- Rolls along a soft pump tube and squeezes it shut against a track.
- Datum: the roller's own axis, 29 mm from the pump axis. Track radius: 40 mm. The tube has 1.6 mm walls, and the two together are to be squeezed by about a fifth.
- Turns on two ball bearings, 13 mm outside and 5 mm wide, with 5 mm between them. A still collar of 8 mm diameter fills the space inside.
- Flanges stand 15 mm apart, against the bearings' inner rings only. From 8 mm out to 17.5 mm diameter they are relieved 0.5 mm deep.
- Load 100 N, about 1,100 rpm, both ways.
- Water and dilute cleaner may reach it. It must not scuff the tube.
- 900 a year.

Two walls of 1.6 mm squeezed by a fifth need a gap of 2.6 mm, so the radius is 40 - 29 - 2.6 = 8.4 mm. The length is 15 mm, the full space between the flanges, and the reliefs keep the ends from rubbing.

Acetal turns to a smooth surface that is kind to the tube, and neither water nor cleaner harms it. It also gives enough to take a press fit: the seats are 0.06 mm smaller than the bearings. That leaves a wall of 1.9 mm, backed by the steel rings.

Between the seats a web with an 11 mm bore clears the still collar by 1.5 mm. The seats are 5.1 mm deep, so the web is 4.8 mm long in a 5 mm space. It holds the roller endwise between the outer rings, yet they never pinch it and load the balls sideways.

The model, in FreeCAD:

```python
"""Roller. Acetal, its web captive between the outer rings of two ball bearings"""

import FreeCAD as App
import Part
from FreeCAD import Vector

LEAD_IN = 0.3  # chamfer on the seats' mouths and the outer edges
B686 = (6, 13, 5, 8.2)
ROLLER_D = 16.8
ROLLER_L = 15
ROLLER_BORE = 11
ROLLER_PRESS = 0.06
ROLLER_END_PLAY = 0.1


def rims(part, d, z):
    """The round edges of diameter d at height z."""
    return [e for e in part.Edges if isinstance(e.Curve, Part.Circle) and abs(2 * e.Curve.Radius - d) < 1e-3 and abs(e.Curve.Center.z - z) < 1e-3]


seat = B686[1] - ROLLER_PRESS
seat_depth = B686[2] + ROLLER_END_PLAY
roller = Part.makeCylinder(ROLLER_D / 2, ROLLER_L)
roller = roller.cut(Part.makeCylinder(ROLLER_BORE / 2, ROLLER_L))
for z in (0, ROLLER_L - seat_depth):
    roller = roller.cut(Part.makeCylinder(seat / 2, seat_depth, Vector(0, 0, z)))
roller = roller.makeChamfer(LEAD_IN, [e for d in (ROLLER_D, seat) for z in (0, ROLLER_L) for e in rims(roller, d, z)])

result = roller
Part.show(result)
```
